Cover for a vacuum ejector, a sensor box and a fibre sensor, all on one upright plate. Datum: the lower fixing screw, with distances on the plate to the front, to the rear and up.

- Two M5 screws into the plate, at 0 and 120 mm up, through loose spacers 12 mm across that end 36.8 mm from the plate. The lower screw has a knob.
- Ejector: 28 to 42 mm to the front. Sensor box: 8 to 24 mm to the front. Both run from 53 to 123 mm up and stand 16 mm off the plate.
- Fibre sensor: 2 mm to the rear, 100 mm up. Its fibre bends 30 mm clear of the plate.
- All tubes and leads leave downward. One more lead stays inside: it loops from the ejector's top to the sensor box's top.
- The plate ends 80 mm to the front and 22 mm below; a window opens 41 mm to the rear.
- The reel's arm, 12 mm thick, stands on the plate from 31 mm to the rear and from 98 mm up.

It keeps dust and fingers off, and comes off for service. No load beyond handling. Twenty a year.

Since the tubes leave downward, the cover is a tray with three folded sides and an open bottom. The closed top keeps falling dust out.

It is cut from 1.2 mm stainless 304 and folded to 75 x 155 x 38 mm. That reaches 51.5 mm to the front and 23.5 mm to the rear, so it clears the ejector and stays off the window, and 7.5 mm off the reel's arm. It runs from 16 mm below the lower screw to 139 mm above it, which leaves about 14 mm over the units for the lead between them.

The depth of 38 mm is the spacers' 36.8 plus the sheet, so the folded edges meet the plate as the screws tighten. Two 5.5 mm holes take the screws. The corners stay unwelded, with slits of about 1.7 mm: enough against fingers, though not a dust seal. The open bottom, about 73 x 37 mm, does let fingers in, and the units start 69 mm above it, within a long finger's reach. So the cover keeps fingers off from the face, the sides and the top, but not from below, and there it misses the brief. The units there run on 24 V and have no moving parts that a finger could meet, but the bottom must still be closed. A fourth fold does it, with deburred slots 6 mm wide, open toward the plate, for the tubes and leads: the thickest is 5 mm, and the cover still comes straight off. The bend adds 2.4 mm, so the cover then ends about 19 mm below the lower screw, still on the plate, which ends at 22.

The model, in FreeCAD:

```python
"""Head cover, lying on its outer face: x points to the front, y down and z to the plate. The lower screw is at x = -14, y = 60."""

import math
import FreeCAD as App
import Part
from FreeCAD import Vector

UP, RIGHT, LEFT, FRONT = Vector(0, 0, 1), Vector(1, 0, 0), Vector(-1, 0, 0), Vector(0, -1, 0)
CLEARANCE = {3: 3.4, 4: 4.5, 5: 5.5, 6: 6.6, 8: 9}

SHEET_T = 1.2
COVER_D = 38
HEAD_COVER = (75, 155)
HEAD_COVER_BOLTS = [(-14, -60), (-14, 60)]  # the lower one has a knob


def folded(size, t, flanges):
    """A sheet on z = 0 to t, size wide between its bends, with (side, straight length, angle) flanges bent at radius t."""
    sheet = Part.makeBox(size[0], size[1], t, Vector(-size[0] / 2, -size[1] / 2, 0))
    bent = []
    for side, length, angle in flanges:
        reach, half = (size[0] / 2, size[1] / 2) if side.x else (size[1] / 2, size[0] / 2)
        up, a = math.copysign(1, angle), math.radians(abs(angle))
        across = side.cross(UP)
        centre = side * reach + UP * (2 * t if angle > 0 else -t) - across * half

        def on_bend(r, k):
            return centre + side * (r * math.sin(a * k)) - UP * (up * r * math.cos(a * k))

        run = (side * math.cos(a) + UP * (up * math.sin(a))) * length
        near = Part.Arc(on_bend(t, 0), on_bend(t, 0.5), on_bend(t, 1)).toShape()
        straight = Part.makePolygon([on_bend(t, 1), on_bend(t, 1) + run, on_bend(2 * t, 1) + run, on_bend(2 * t, 1)])
        far = Part.Arc(on_bend(2 * t, 1), on_bend(2 * t, 0.5), on_bend(2 * t, 0)).toShape()
        root = Part.LineSegment(on_bend(2 * t, 0), on_bend(t, 0)).toShape()
        section = Part.Face(Part.Wire([near, *straight.Edges, far, root]))
        bent.append(section.extrude(across * (2 * half)))
    return sheet.fuse(bent).removeSplitter()


def tray(size, t, sides, angle):
    """The base size, thickness and flanges of a tray with these outer sizes."""
    return [size[k] - 2 * t * sum(bool(s[k]) for s in sides) for k in (0, 1)], t, [(s, size[2] - 2 * t, angle) for s in sides]


HEAD_COVER_FOLD = tray((*HEAD_COVER, COVER_D), SHEET_T, (RIGHT, LEFT, FRONT), 90)

part = folded(*HEAD_COVER_FOLD)
for x, y in HEAD_COVER_BOLTS:
    part = part.cut(Part.makeCylinder(CLEARANCE[5] / 2, SHEET_T + 2, Vector(x, y, -1)))

result = part
Part.show(result)
```
